- Pivot for a flat pushrod on the outside of a robot finger's joint.
- The pushrod is 2 mm thick with a 3 mm eye. It must turn freely and stay on.
- The joint has two aluminium cheeks, each 2.5 mm thick, with outer faces 13.2 mm apart and 2.5 mm holes in line. The rod lies against one outer face.
- A cover passes 2.7 mm outside that face.
- The rod pushes with up to 157 N, in grease, through slow part turns.
- Yearly need: 1,200.

The rod hangs outside the cheek, so the pin is a cantilever. Held in the near cheek alone, it would tilt in a hole only 2.5 mm long. I let it run through both cheeks: the far one takes 157 × 2.3 / 10.7 = 34 N and keeps it straight.

The shank is 13 mm long and 2.52 across, a press fit. It stops at a shoulder, where the journal begins: 2.97 across and 2.1 long. The shoulder leaves the rod 0.1 mm of end play however hard the pin is pressed. A head 4.2 across and only 0.3 thick retains the rod and stays 0.3 mm from the cover.

Bending reaches about 230 MPa at the near cheek's middle. That and the rubbing journal call for hardened 420 stainless. The pin is turned in one piece, hardened, and ground on its fits.

The part in build123d (millimetres):

```python
"""Coupler pin. Goes through both cheeks."""

from build123d import *

BASE_COUPLER_T = 2
BASE_HOLE = 3
COUPLER_PIN_SEAT, COUPLER_PIN_HEAD = 2.5, (4.2, 0.3)
PRESS, RUN, PLAY = 0.02, 0.03, 0.05
LEAD_IN = 0.3
CHEEK_OUT = 6.6
UP, DOWN = (Align.CENTER, Align.CENTER, Align.MIN), (Align.CENTER, Align.CENTER, Align.MAX)
COUPLER_PIN = (COUPLER_PIN_HEAD, (BASE_HOLE - RUN, BASE_COUPLER_T + 2 * PLAY), (COUPLER_PIN_SEAT + PRESS, 2 * CHEEK_OUT - 0.2))


def shoulder_pin(head, journal, shank):
    """Each step is a diameter and a length; the shoulder, at z = 0, sets the end play under the head."""
    with BuildPart() as pin:
        Cylinder(shank[0] / 2, shank[1], align=UP)
        chamfer(pin.edges().sort_by(Axis.Z)[-1], LEAD_IN)
        Cylinder(journal[0] / 2, journal[1], align=DOWN)
        with Locations((0, 0, -journal[1])):
            Cylinder(head[0] / 2, head[1], align=DOWN)
    return pin.part


result = shoulder_pin(*COUPLER_PIN)
```
